Inside a kiosk, behind its display, a carrier is needed for the main board and two speakers, together about 0.3 kg with their plugs. Measured from the display's centre, it mounts on four M4 studs at (±124, ±101); the board, 145 x 100 mm and giving off 8 W, has M3 holes on 137 x 92 round (0, 22), and the speakers, 45 x 100, have M3 holes on 36 x 90 round (±106, -32). The display's own socket, 26 x 8 mm at (0, -72), must stay open to a cable from behind, and so must the nuts at (±140, ±126) that hold the display's rails; it is dry indoors, and 300 are made a year.

The load is small, so the tray needs flatness and access more than strength. It is 1.2 mm galvanised sheet, which needs no paint inside the body. The left and right sides are folded up 12 mm to stiffen it against the speakers.

It is 284 wide and 220 high. Its ends stop at ±110, so the rail nuts at ±126 can be reached with the tray in place.

Twelve 4.2 mm holes take pressed standoffs for the board and speakers. The four mounting holes are 5.5 for M4 studs, because the studs stand on two separate folded rails and their spacing varies. A window of 50 x 26 opens the display's socket to its plug. Four slots of 66 x 14 under the board let air reach its underside.

CAD program (build123d, mm):

```python
"""Board tray."""

from build123d import *

LIGHT_SHEET = 1.2  # inner brackets
ROOMY = {3: 4.5, 4: 5.5}  # under flange nuts, where bends lie between the holes
STANDOFF_D = 4.2
RAIL_LIP_Y = 101
TRAY_STUDS = [(x, y) for y in (RAIL_LIP_Y, -RAIL_LIP_Y) for x in (-124, 124)]
PANEL_SOCKET = (0, -72)
TRAY_W = 284
TRAY_H = 220
TRAY_SIDE, TRAY_WINDOW = 12, (50, 26)
VENT, VENT_PITCH, VENTS = (66, 14), 26, 4  # under the main board
MAIN_Y = 22
MAIN_HOLES = [(x, y) for x in (-68.5, 68.5) for y in (-46, 46)]
SPEAKERS = [(-106, -32), (106, -32)]
SPEAKER_HOLES = [(x, y) for x in (-18, 18) for y in (-45, 45)]
TRAY_STANDOFFS = [(x, y + MAIN_Y) for x, y in MAIN_HOLES] + [(sx + x, sy + y) for sx, sy in SPEAKERS for x, y in SPEAKER_HOLES]


def contour(corners):
    """A face through corners (x, y, radius)."""
    with BuildSketch() as face:
        Polygon(*[corner[:2] for corner in corners], align=None)
        for x, y, radius in corners:
            if radius:
                fillet(face.vertices().sort_by_distance((x, y, 0))[0], radius)
    return face.sketch


def beside(before, at, after, by):
    """Where the corner lands when both its edges move to their left."""
    first, second = [(Vector(b[:2]) - Vector(a[:2])).normalized().rotate(Axis.Z, 90) for a, b in ((before, at), (at, after))]
    moved = Vector(at[:2]) + (first + second) * (by / (1 + first.dot(second)))
    return moved.X, moved.Y


def fold(path, t, radius=None):
    """The section of a folded strip: one face follows the path, the metal lies to its left."""
    radius = radius or t
    ends = [Vector(path[0]) * 2 - Vector(path[1]), Vector(path[-1]) * 2 - Vector(path[-2])]
    run = [tuple(ends[0])[:2], *path, tuple(ends[1])[:2]]
    near, far = [], []
    for before, at, after in zip(run, run[1:], run[2:]):
        turn = (Vector(at) - Vector(before)).cross(Vector(after) - Vector(at)).Z
        radii = (0, 0) if abs(turn) < 1e-6 else (radius + t, radius) if turn > 0 else (radius, radius + t)
        near.append((*at, radii[0]))
        far.append((*beside(before, at, after, t), radii[1]))
    return contour(near + far[::-1])


def channel(width, bottom, top, t, radius=None):
    """A U, open toward +y."""
    return fold([(-width / 2, top), (-width / 2, bottom), (width / 2, bottom), (width / 2, top)], t, radius)


def across(y):
    """For a section in x and z, at that y; it is extruded downward."""
    return Plane.XZ.offset(-y)


with BuildPart() as tray:
    extrude(across(TRAY_H / 2) * channel(TRAY_W, 0, TRAY_SIDE, LIGHT_SHEET), TRAY_H)
    with BuildSketch():
        with Locations(PANEL_SOCKET):
            RectangleRounded(*TRAY_WINDOW, 5)
        with Locations((0, MAIN_Y)):
            with GridLocations(VENT_PITCH, 0, VENTS, 1):
                SlotOverall(*VENT, rotation=90)
    extrude(amount=LIGHT_SHEET, mode=Mode.SUBTRACT)
    with Locations(*TRAY_STUDS):
        Hole(ROOMY[4] / 2)
    with Locations(*TRAY_STANDOFFS):
        Hole(STANDOFF_D / 2)

result = tray.part
```
